At the undriven end of a small conveyor the belt turns back round a roller.

- Belt: flat, 59 mm wide; the bed it slides on is 30 mm high, centred on the roller's axis.
- Two side plates, 60 mm apart inside, keep the belt in line by its edges.
- Each plate holds a ball bearing, 8 × 16 × 5 mm, flush with its inner face. The bearings' outer rings stand still, and nothing may rub on them.
- The belt pulls with up to 200 N in all, at 60 turns a minute.
- Fitted by sliding the plates on from both sides.
- 300 a year.

I turn the roller in one piece from 6061-T6, so that body and both journals are concentric, and anodise it with the bearing seats masked.

The body is 30 mm in diameter, to match the bed, and 58 mm long, which leaves 1 mm to each plate. It is plain, without a crown, because the plates already guide the belt.

That 1 mm is bridged by a 10 mm shoulder at each end. It touches only the bearing's inner ring and sets the roller's place between the plates. The journals are 5 mm long like the bearings, and 0.008 mm oversize for a light press.

At 200 N each bearing takes 100 N, 2.5 mm from the shoulder; the 8 mm journal sees 250 / 50 = 5 MPa. A separate steel axle would gain nothing.

The model, in CadQuery:

```python
"""Idler roller."""

import cadquery as cq

LEAD_IN = 0.4
JOURNAL = 0.008
BELT = dict(roller=30, bed=(60, 30), journal=8)

ROLLER_BEARING = (BELT["journal"], 16, 5)  # 688

half, journal, seat = BELT["bed"][0] / 2, BELT["journal"] / 2, (BELT["journal"] + JOURNAL) / 2
near = half + ROLLER_BEARING[2]

shaft = cq.Workplane("XY").cylinder(2 * near, seat).faces("|Z").edges().chamfer(LEAD_IN)
shoulders = cq.Workplane("XY").cylinder(2 * half, journal + 1)

result = (
    cq.Workplane("XY")
    .cylinder(2 * (half - 1), BELT["roller"] / 2)
    .faces("|Z")
    .edges()
    .chamfer(0.5)
    .union(shoulders)
    .union(shaft)
)
```
